- Job: carry one of the two screws that hold a live aluminium feed housing to an earthed steel bracket, keep the two metals apart, and locate the housing sideways.
- Datum: inner face of the housing wall, positive toward the bracket. Wall from 0 to 6 mm, insulating plate from 6 to 8 mm, bracket pocket from 8 to 10.5 mm. All three have a 12.1 mm hole.
- The screw pulls on a steel M6 sleeve nut with an 8.5 mm knurled barrel, 11 mm long, and a flange of 18 x 2.5 mm. The nut must not turn.
- An insulating disc, 18 x 1.5 mm, is glued over the nut.
- Free depth inside the wall: 20 mm.
- Load: 5 kN from the screw at 6 N m, and up to 470 N sideways after a knock.
- Dry workshop air with welding dust.
- 400 a year.

The bush has to insulate while squeezed by 5 kN, so it is turned from phenolic laminate, which creeps far less under a screw than a soft plastic.

A 22 mm head bears on the inside of the wall. Its 2 mm floor lies between the nut's flange and the wall. The ring squeezed directly, from 12.1 to 18 mm across, carries about 36 MPa.

The 12 mm shank is 10 mm long. It passes wall and plate and enters the bracket pocket by 2 mm, which locates the housing. It stops 0.5 mm short of the pocket's floor, so the screw clamps the plate and not the shank.

The 8.5 mm bore grips the nut's knurl and leaves a 1.75 mm wall. The bush is round too, so it is glued into the housing's wall with epoxy, which keeps it from turning with the nut. An 18.1 mm recess, 4 mm deep, takes flange and disc flush. The rim outside it keeps nearly 2 mm of laminate round the nut.

The model, in build123d:

```python
"""Insulating bush."""

from build123d import *

LEAD = 0.5
BUTTON_HEAD = (22, 6)
BUTTON_SHANK = (12, 10)
BUTTON_FLOOR = 2
NUT_FLANGE = (18, 2.5)
NUT_BARREL = (8.5, 11)


def section(*corners):
    """Half section about Z through corners (diameter, z); a third number chamfers that corner."""
    points = []
    for before, corner, after in zip(corners[-1:] + corners[:-1], corners, corners[1:] + corners[:1]):
        a, here, b = (Vector(c[0] / 2, c[1]) for c in (before, corner, after))
        points += [here + (other - here).normalized() * corner[2] for other in (a, b)] if corner[2:] else [here]
    with BuildSketch(Plane.XZ) as sketch:
        Polygon(*points, align=None)
    return sketch.sketch


(head, t), (shank, length), room, bore = BUTTON_HEAD, BUTTON_SHANK, NUT_FLANGE[0] + 0.1, NUT_BARREL[0]
with BuildPart() as part:
    revolve(section((room, -t), (head, -t, LEAD), (head, 0), (shank, 0), (shank, length, LEAD), (bore, length), (bore, -BUTTON_FLOOR), (room, -BUTTON_FLOOR)), Axis.Z)

result = part.part
```
